Where the torch cable's guide pipe leaves a robot's forearm, an open gap leads back to the motor wiring. Fill it, so that spatter and dust stay out.

The gap lies in a round bore of 86 mm. The pipe, 34 mm in outside diameter, runs along the bore's axis. One side of the bore is cut off by a slightly crowned cast wall, whose face lies 17.5 to 18.5 mm from the axis, so the pipe passes it with about half a millimetre to spare.

There is at least 25 mm of straight bore to sit in. Nothing loads the filling except air and vibration, and it turns with the forearm. The pipe is pushed in afterwards from the far end and must not drag the filling out. We make 120 robots a year.

The gap is a circle with one side cut off, bounded by rough cast faces. Closed-cell sponge follows such faces, so I cut a D-shaped piece from 12 mm sheet by laser. It needs no tool.

The round side is 87 mm in diameter, 0.5 mm oversize all round. The flat lies 19 mm from the axis and presses against the crowned wall by about 0.6 to 1.3 mm. The hole for the pipe is 33 mm, which grips it by 0.5 mm on the radius.

Between pipe and wall there is no room for a web of sponge; it would tear as the pipe goes in. So the hole opens to the flat through a slot 20 mm wide. The slit left there between pipe and wall is about half a millimetre in the middle and 4 mm at the slot's edges, so the bung alone would let dust pass, and beads of spatter nearly 3 mm across. Once the pipe is in, the slit is therefore closed over its full 20 mm with neutral-cure silicone, from the side where the pipe comes out. A thin nozzle feeds it in at both edges of the slot, where the slit is high enough, until it meets in the middle. Whoever draws the pipe out later cuts the silicone first, and lays it anew afterwards. The bung is glued to the bore, so the pipe cannot push it along.

The part in build123d (millimetres):

```python
"""Forearm bung."""

from build123d import *

SPONGE_SQUEEZE = 0.5  # a sponge bung's oversize, on the radius
BUNG_THICK = 12
GUIDE_BORE = 86
FOREARM_IN = 16
LINER = (31, 34, 510)
LINER_ROOM = 3

with BuildPart() as bung:
    with BuildSketch():
        Circle(GUIDE_BORE / 2 + SPONGE_SQUEEZE)
        Circle(LINER[1] / 2 - SPONGE_SQUEEZE, mode=Mode.SUBTRACT)
        Rectangle(LINER[1], 20, align=(Align.MAX, Align.CENTER), mode=Mode.SUBTRACT)  # silicone closes this slot once the pipe is in
        split(bisect_by=Plane.YZ.offset(-FOREARM_IN - LINER_ROOM))
    extrude(amount=BUNG_THICK)

result = bung.part
```
